On our rover a wire rope lowers the drill, and one strand hangs free for about a metre beside a square column. On rough ground it will whip. I want something that limits this about 585 mm below the upper pulley, without touching the rope in normal running. One a year.

Dimensions are from the column's centreline. The column is 31.75 mm square, and the guide goes on its right face, seen from the front. The rope is 1.5 mm thick and runs 15 mm behind the centreline. As the drum winds, it wanders between 40 and 45 mm to the right. Other strands run 15 mm in front of the centreline and must stay free. The block that ties them to the drill slides past on the same side; its back is 6 mm in front of the centreline. The column has two M4 threads, 5 mm behind the centreline and 28 mm apart in height.

Rope tension peaks at 400 N. The place is dusty and sunlit, and the guide must not rust.

A solid block with a slot is enough. Pushing a 400 N rope about 4 mm aside at this height takes only some 6 N, so wear and clearance matter, not strength. I mill it from 6061 and anodise it.

The slot is 16 x 9 mm, centred 42 mm out and 15 mm back. Its long side follows the rope's wander. Across it the rope has 3.75 mm on each side, so it runs free and touches only when it whips.

The block is 40 mm wide, 26 mm deep and 46 mm high. The height shares the rope's bend between the slot's top and bottom rims; the slot is milled from both ends, so the cutter reaches only 23 mm. A whipping rope bears on these rims, since above and below the block it swings out further than the slot lets it. Sharp rims would wear the rope, so both are rounded to a 2 mm radius before the block is anodised. The front face stays 1 mm ahead of the centreline, well behind the other strands and 5 mm behind the block that slides past.

Two M4 screws pass right through from the outside. Their holes leave about 3 mm to the slot.

The model, in OpenSCAD:

```openscad
// Rope guide. The origin lies on the column's centreline, at the guide's mid-height; x points right, y to the rear.

$fn = 96;

CLEAR_4 = 4.5;
COLUMN = 31.75;
DRUM_D = 30;
ROPE_X = [32, 52];
GUIDE = [40, 26, 46];
GUIDE_Y = 12;
GUIDE_SLOT = [16, 9];
GUIDE_SCREW = [5, 14];
GUIDE_RIM_R = 2;  // a whipping rope bends over the slot's rims
eps = 0.01;

// Half of the slot's cross-section, flared at both rims; y runs along the slot's axis.
module slot_profile() {
    r = GUIDE_SLOT[1] / 2 + GUIDE_RIM_R;
    h = GUIDE[2] / 2;
    step = 90 / 24;
    rim = [for (i = [0 : 24])
        [r - GUIDE_RIM_R * cos(i * step), h - GUIDE_RIM_R + GUIDE_RIM_R * sin(i * step)]];

    polygon(concat(
        [[0, -h - eps], [r, -h - eps]],
        [for (i = [24 : -1 : 0]) [rim[i][0], -rim[i][1]]],
        rim,
        [[r, h + eps], [0, h + eps]]
    ));
}

module rope_slot() {
    straight = GUIDE_SLOT[0] - GUIDE_SLOT[1];

    for (side = [-1, 1])
        translate([side * straight / 2, 0, 0])
            rotate_extrude()
                slot_profile();

    rotate([90, 0, 90])
        linear_extrude(straight, center = true)
            union() {
                slot_profile();
                mirror([1, 0]) slot_profile();
            }
}

module guide_screws() {
    for (side = [1, -1])
        translate([COLUMN / 2 - eps, GUIDE_SCREW[0], side * GUIDE_SCREW[1]])
            rotate([0, 90, 0])
                cylinder(d = CLEAR_4, h = GUIDE[0] + 2 * eps);
}

difference() {
    translate([COLUMN / 2 + GUIDE[0] / 2, GUIDE_Y, 0])
        cube(GUIDE, center = true);
    translate([(ROPE_X[0] + ROPE_X[1]) / 2, DRUM_D / 2, 0])
        rope_slot();
    guide_screws();
}
```
